Threaded connector stems pass through the wall of a deep-sea glass sphere. Inside, something must stand between the curved glass and a flat steel washer. Eighteen are needed a year.

- Glass: inside radius 148, with a 12 mm hole along the radius.
- Stem: 7/16-20 thread, 11.11 across.
- A PTFE sleeve, 11.8 outside, lies loose in the glass hole round the stem and must not slide out inward.
- Steel washer: 12 bore, 24 outside, flat, pressed on by a disc spring and nut.
- Along the stem, up to 6 mm is free between glass and steel washer.
- It must never put a hard point on the glass, which moves under 800 bar outside. The air inside is dry.

A flat washer would touch a concave wall only at its rim, and steel there would start a crack. I turn this one from acetal, which is soft beside glass yet creeps little under a spring.

The glass side is crowned to the same 148 mm radius, so it beds over its whole face. Across a 25 mm diameter that is only half a millimetre of height, but it turns a line contact into an area of π/4 x (25² − 12²) = 378 mm². The other side is flat and covers the 24 mm steel washer with half a millimetre to spare all round.

The bore is 11.5: it passes the 11.11 stem and stops the 11.8 sleeve. At 4 mm thick it uses two thirds of the free length. Crown, bore and outside are turned about one axis, which keeps the crown true to the stem.

The model, in CadQuery:

```python
"""Seat washer. Crowned to the inside of the glass; the crown's summit is z = 0."""

import cadquery as cq

GLASS_IN = 148
SEAT_WASHER_D = 25
SEAT_WASHER_T = 4
SEAT_WASHER_BORE = 11.5

crown = cq.Workplane("XY").sphere(GLASS_IN).translate((0, 0, -GLASS_IN))

result = (
    cq.Workplane("XY")
    .circle(SEAT_WASHER_D / 2)
    .circle(SEAT_WASHER_BORE / 2)
    .extrude(-SEAT_WASHER_T)
    .intersect(crown)
)
```
